Six a year are needed of the lower-leg link of a soccer robot, which joins the knee's two discs to the ankle's, 115 mm below. At both axes the disc faces are 48.2 mm apart, 28 mm in diameter, with eight M2.5 threads on 22 mm; one disc of each pair drives with up to 5.1 N m and has a centre screw with a 5.7 mm head, and the other floats at least 0.3 mm each way. The knee servo's nose stays within 22 mm of the knee axis while the link folds back 130°, and the ankle servo's tail sweeps a 51 mm radius about the ankle axis over ±60°. The link must stay open behind: at full fold the thigh and the knee servo's tail come in between its sides, and with the ankle at 60° so does a second ankle servo, which reaches 70 mm from the ankle axis. If the foot is held while the hip turns, the link is twisted about its length with 3.4 N m. Cable looms up to 5 mm thick must be tied to it, indoors.

Bending at 5.1 N m is easy for two upright cheeks; twist is what settles this part. Two separate cheeks would rack, so a web joins them in front, all folded from 2.5 mm 5052-H32.

- In front, the servos leave only the stretch from 22 to 64 mm below the knee axis free at any angle. The web fills 24 to 62 mm of it. Behind, they and the thigh leave no room for a second web.
- Because the web is short, twist concentrates at its ends. A 6 mm round relief in each cheek there replaces a sharp notch. Stress at these reliefs is the point to test.
- The cheeks are 48.2 mm apart inside, as the discs are, and the floating disc takes up small errors. Their round ends are 30 mm wide.
- Eight screws a disc carry 5.1 / (0.011 × 8) = 58 N each.
- A 67 × 10 mm slot in each cheek and two 4 mm holes in the web take cable ties.

The part in CadQuery (millimetres):

```python
"""Shank. Runs along +y from the knee's discs to the ankle's."""

import math
import cadquery as cq

HEAVY = 2.5
CLEAR = {2: 2.2, 2.5: 2.7, 3: 3.3, 4: 4.3}
PILOT_HOLE = 6.2  # clears the centre screw's head; the eight screws round it place the cheek on its disc
PLAY = 0.2  # the floating disc's face stands this much farther out than the driving one's
LARGE = dict(name="RX64", face=20, ring=22, thread=2.5)
DISC_RISE = 4
SHANK = 115
SHANK_RISE, SHANK_WEB, SHANK_SLOT = 17.5, (24, 62), 10
SHANK_RELIEF = 6  # a round relief in each cheek at both ends of the web, where the leg's twist passes
SHANK_TIE_HOLES = (40, 52)


def ring(servo):
    """The eight screws of a disc."""
    r = servo["ring"] / 2
    return [(r * math.cos(a), r * math.sin(a)) for a in (math.radians(22.5 + 45 * k) for k in range(8))]


def disc_face(servo):
    return servo["face"] + DISC_RISE


def fork_half(servo):
    """Half the inside width of a fork over a servo's two discs."""
    return disc_face(servo) + PLAY / 2


half, edge, (top, bottom) = fork_half(LARGE), SHANK_RISE - HEAVY, SHANK_WEB

cheek = (
    cq.Workplane("YZ", origin=(half, 0, 0))
    .pushPoints([(SHANK / 2, 0)])
    .slot2D(SHANK + 2 * edge, 2 * edge)
    .extrude(HEAVY)
)
openings = (
    cq.Workplane("YZ", origin=(half, 0, 0))
    .pushPoints([(SHANK / 2, 0)])
    .slot2D(SHANK - 2 * top, SHANK_SLOT)
    .pushPoints([(top - SHANK_RELIEF / 2, edge), (bottom + SHANK_RELIEF / 2, edge)])
    .circle(SHANK_RELIEF / 2)
    .pushPoints([(y + u, v) for y in (0, SHANK) for u, v in ring(LARGE)])
    .circle(CLEAR[LARGE["thread"]] / 2)
    .pushPoints([(0, 0), (SHANK, 0)])
    .circle(PILOT_HOLE / 2)
    .extrude(HEAVY)
)

# half the web, with its square bend down to the cheek
flat = half - HEAVY
diagonal = HEAVY * math.sqrt(0.5)
web = (
    cq.Workplane("XZ", origin=(0, bottom, 0))
    .moveTo(0, SHANK_RISE)
    .lineTo(flat, SHANK_RISE)
    .threePointArc((flat + diagonal, edge + diagonal), (half, edge))
    .lineTo(half + HEAVY, edge)
    .threePointArc((flat + 2 * diagonal, edge + 2 * diagonal), (flat, SHANK_RISE + HEAVY))
    .lineTo(0, SHANK_RISE + HEAVY)
    .close()
    .extrude(bottom - top)
)

tie_holes = (
    cq.Workplane("XY", origin=(0, 0, SHANK_RISE))
    .pushPoints([(0, y) for y in SHANK_TIE_HOLES])
    .circle(4 / 2)
    .extrude(HEAVY)
)

shank = cheek.cut(openings).union(web).mirror("YZ", union=True).cut(tie_holes)

result = shank
```
